Design the hood of a pneumatic valve box on a robot's elbow. Fitters must be able to lift it off alone, with every hose left plugged in.

- The box has a flat back, 274 long and 128 high, and a wall at each end. The end walls are 80.5 deep, with both outer corners cut off at 45 degrees by 23 mm. Top, bottom and front are open.
- Two posts end 81 mm from the back's outer face, 42 and 202 mm from the front end and 32 above the lower edge. M8 screws go through them.
- Two regulators look out at the bottom, 98 and 146 mm from the front end, 26 mm from the back's outer face. Their nuts are 35 across corners. They stand on a panel just inside the bottom, which spans 56 to 188 mm from the front end and 53 mm of depth.
- Mist and chips; 300 a year.

The box already has its ends, so the hood only has to wrap round: bottom, front and top from one strip of sheet with four bends of about 45 degrees that follow the cut corners. No corner needs welding. It is 274 long and 129 wide inside, half a millimetre clear of the box on each side.

The regulators stay on their panel. For them the lower edge has a notch, open toward the back, 92 long and 45 deep. It passes the nuts with 4 mm or more at the sides, and the hood comes straight off. The panel behind overlaps the notch by 20 mm at each end and 8 mm in depth, which keeps chips out. Mist would still pass the half millimetre round the box, so the hood lies on a bead of silicone flange sealant, along the edges of the back and the end walls and on the panel round the notch. The hood is waxed where it meets the bead, so the silicone grips only the box and the panel, and the hood still lifts off by hand. The bead is laid afresh each time the hood has been off.

Two screws on the posts hold the front face. Nothing else loads it, so 2 mm of 5052 aluminium is enough; it bends without cracking, and clear anodising protects it.

CAD program (FreeCAD, mm):

```python
"""Valve hood: x up, with the box's lower edge at 193; y backward from the box's front end; z outward from its back's outer face."""

import FreeCAD as App
import Part
from FreeCAD import Vector

CLEARANCE = {3: 3.4, 4: 4.5, 5: 5.5, 6: 6.6, 8: 9, 10: 11, 12: 13.5, 16: 18, 20: 22}


def folded(path, thick, y0, y1):
    """Sheet bent along path (x, z), which follows its underside; the inside radius is one thickness."""
    corners = [Vector(x, y0, z) for x, z in path]
    ways = [(b - a).normalize() for a, b in zip(corners, corners[1:])]
    ups = [Vector(-way.z, 0, way.x) for way in ways]
    edges = []
    for lift in (0, thick):
        last = corners[0] + ups[0] * lift
        for corner, w1, u0, u1 in zip(corners[1:], ways[1:], ups, ups[1:]):
            radius = 2 * thick if w1.dot(u0) > 0 else -thick
            centre = corner + (u0 + u1) * (radius / (1 + u0.dot(u1)))
            a, b, c = [centre - u * (radius - lift) for u in (u0, (u0 + u1).normalize(), u1)]
            edges += [Part.makeLine(last, a), Part.Arc(a, b, c).toShape()]
            last = c
        edges.append(Part.makeLine(last, corners[-1] + ups[-1] * lift))
    edges += [Part.makeLine(corners[k], corners[k] + ups[k] * thick) for k in (0, -1)]
    profile = Part.Face(Part.Wire(Part.sortEdges(edges)[0]))
    return profile.extrude(Vector(0, y1 - y0, 0))


POST_LONG = 78
SIDE_PAD_Z = 225
BOX_THICK, HOOD_THICK = 3, 2
HOOD_BOLTS = [(x, SIDE_PAD_Z) for x in (10, 170)]
HOOD_BOLT_SIZE = 8

BOX_X, BOX_Y, BOX_DEEP, BOX_BEVEL = (-62, 212), (193, 321), BOX_THICK + POST_LONG, 23
HOOD_PATH = [(BOX_Y[0] - 0.5, 0), (BOX_Y[0] - 0.5, BOX_DEEP - BOX_BEVEL), (BOX_Y[0] + BOX_BEVEL, BOX_DEEP), (BOX_Y[1] - BOX_BEVEL, BOX_DEEP), (BOX_Y[1] + 0.5, BOX_DEEP - BOX_BEVEL), (BOX_Y[1] + 0.5, 0)]
REGULATOR_XS = (98, 146)
HOOD_NOTCH = (REGULATOR_XS[0] - 22, REGULATOR_XS[1] + 22, 45)  # from, to, deep

hood = folded(HOOD_PATH, HOOD_THICK, 0, BOX_X[1] - BOX_X[0])

notch = Part.makeBox(4 * HOOD_THICK, HOOD_NOTCH[1] - HOOD_NOTCH[0], HOOD_NOTCH[2],
                     Vector(HOOD_PATH[0][0] - 2 * HOOD_THICK, HOOD_NOTCH[0], 0))
hood = hood.cut(notch)

for x, z in HOOD_BOLTS:
    hole = Part.makeCylinder(CLEARANCE[HOOD_BOLT_SIZE] / 2, HOOD_THICK + 2,
                             Vector(z, BOX_X[1] - x, BOX_DEEP - 1))
    hood = hood.cut(hole)

result = hood
Part.show(result)
```
